Design the shaft that takes drive from a differential to a steered wheel on a small field robot. Distances run outward from the differential's centre.

- The side gear has a 6 mm bore with flats 4.8 mm apart and ends at 11 mm. A plain 6 mm bore continues to 23.
- An 8 × 16 × 5 bearing has its inboard face at 68; its inner ring is 10.6 mm across.
- The axle tube narrows to 9.2 mm between 76 and 88.
- The wheel steers ±15° about a kingpin at 105. There the stub axle has a cup bored 8.4 mm, open from 101.5 and closed at 109.5, with a slot 2.8 mm wide across it. Under the wheel's load the cup rises up to 0.33 mm above the axle's line: 0.30 from the 0.2 mm of room where the wheel's fork sits on the axle's square end, and 0.03 at the kingpin.

The shaft must drive that cup at every steering angle but carry none of the wheel's weight. Peak torque is 5.3 N m, at up to 500 rpm. Four a year.

A ball with a cross pin drives the cup while it swings. The ball is 7.6 mm across, centred on the kingpin's line, with 0.4 mm of room all round, so the ball stays clear when the loaded cup rises by 0.33. It is reamed for a pressed 2.5 mm pin that works in the slot.

Without a shim in the fork, the pin does not stay clear. It has 0.15 mm on each side in the slot, so whenever it lies level the risen cup meets it 0.18 mm too soon, and the shaft takes wheel load that it must not carry. So the fork's designer is asked for a 0.15 mm shim between the underside of the axle's square end and the fork. It sets the middle of the fork's play 0.15 / 2 = 0.075 mm lower and leaves 0.05 mm of room, which lifts the cup by 0.30 × 0.05 / 0.2 = 0.075. Only the kingpin's 0.03 remains, and the pin keeps 0.15 − 0.03 = 0.12 mm.

The neck behind the ball sets the strength. At 15° a 5 mm neck reaches 3.5 mm from the cup's axis at its mouth, inside the 4.2 mm radius; a 7 mm one would hit. At 5.3 N m it sees 216 MPa in shear, so the material is tempered 42CrMo4, about half used.

The inner end is 5.94 mm with flats 4.64 mm apart, which run out in a 2 mm radius rather than a notch. The middle is 10 mm: stiff, and a shoulder that touches only the bearing's inner ring. Beyond the bearing it drops to 7 mm for the narrow tube. It is turned from both ends, milled, ground at the bearing's seat and blackened.

The model, in CadQuery:

```python
"""Half shaft. Two flats for the side gear, a journal in the plain bore beyond it, the seat of a 688 bearing, and the ball on the kingpin's line."""

from math import cos, radians, sin
import cadquery as cq

SIDES = (-1, 1)
BEARINGS = {"625": (5, 16, 8.5), "686": (6, 13, 8.2), "688": (8, 16, 10.6), "608": (8, 22, 12.5), "6800": (10, 19, 12.9)}  # bore, outside, inner ring
BEARING_W = 5
END_PLAY = 0.1
LEAD_IN = 0.3
GRIP = 0.006
PIN_GRIP = 0.02
BOND = 0.03
CUP_WAY = 6
MITRE_BACK = 11
MITRE_FLAT = 2.4
FLAT_RUN_OUT = 2
SHAFT_FLAT = MITRE_FLAT - 0.08  # the half shaft's flats, with room in the side gear
DIFF_BEARING_X = 18
SHAFT_SHOULDER = DIFF_BEARING_X + BEARING_W + 2 * END_PLAY
SHAFT_BEARING_X = 68
KINGPIN_X = 105
DRIVE_PIN_D = 2.5
BALL_R = 3.8
BALL_NECK = 5
SHAFT_START = 6.5


def polar(radius, angle):
    return radius * cos(radians(angle)), radius * sin(radians(angle))


def cross_hole(z, d):
    """A pin's hole along x, through a shaft or hub on the z axis."""
    return cq.Workplane("YZ", origin=(-20, 0, z)).circle(d / 2).extrude(40)


def both(x, y):
    return [(s * x, y) for s in SIDES]


neck, seat, journal = BALL_NECK / 2, (BEARINGS["688"][0] + GRIP) / 2, CUP_WAY / 2 - BOND
seat_end, shoulder = SHAFT_BEARING_X + BEARING_W + 1, SHAFT_SHOULDER
flank, nose = ((x, KINGPIN_X + z) for x, z in (polar(BALL_R, angle) for angle in (-45, 58)))
shaft = (
    cq.Workplane("XZ")
    .polyline([
        nose, (0, nose[1]), (0, SHAFT_START), (journal - LEAD_IN, SHAFT_START), (journal, SHAFT_START + LEAD_IN),
        (journal, shoulder), (5, shoulder), (5, SHAFT_BEARING_X), (seat, SHAFT_BEARING_X), (seat, seat_end), (3.5, seat_end + 2),
        (3.5, KINGPIN_X - 13),
        (neck, KINGPIN_X - 9), (neck, flank[1] - flank[0] + neck), flank,
    ])
    .threePointArc((BALL_R, KINGPIN_X), nose)
    .close()
    .revolve(360, (0, 0, 0), (0, 1, 0))
)

# The flats run out in a radius
flats = (
    cq.Workplane("XZ")
    .pushPoints(both(SHAFT_FLAT + CUP_WAY / 2, 0))
    .box(CUP_WAY, 2 * (MITRE_BACK + FLAT_RUN_OUT), 2 * CUP_WAY)
    .edges("|Y")
    .fillet(FLAT_RUN_OUT)
)

result = shaft.cut(flats).cut(cross_hole(KINGPIN_X, DRIVE_PIN_D - PIN_GRIP))
```
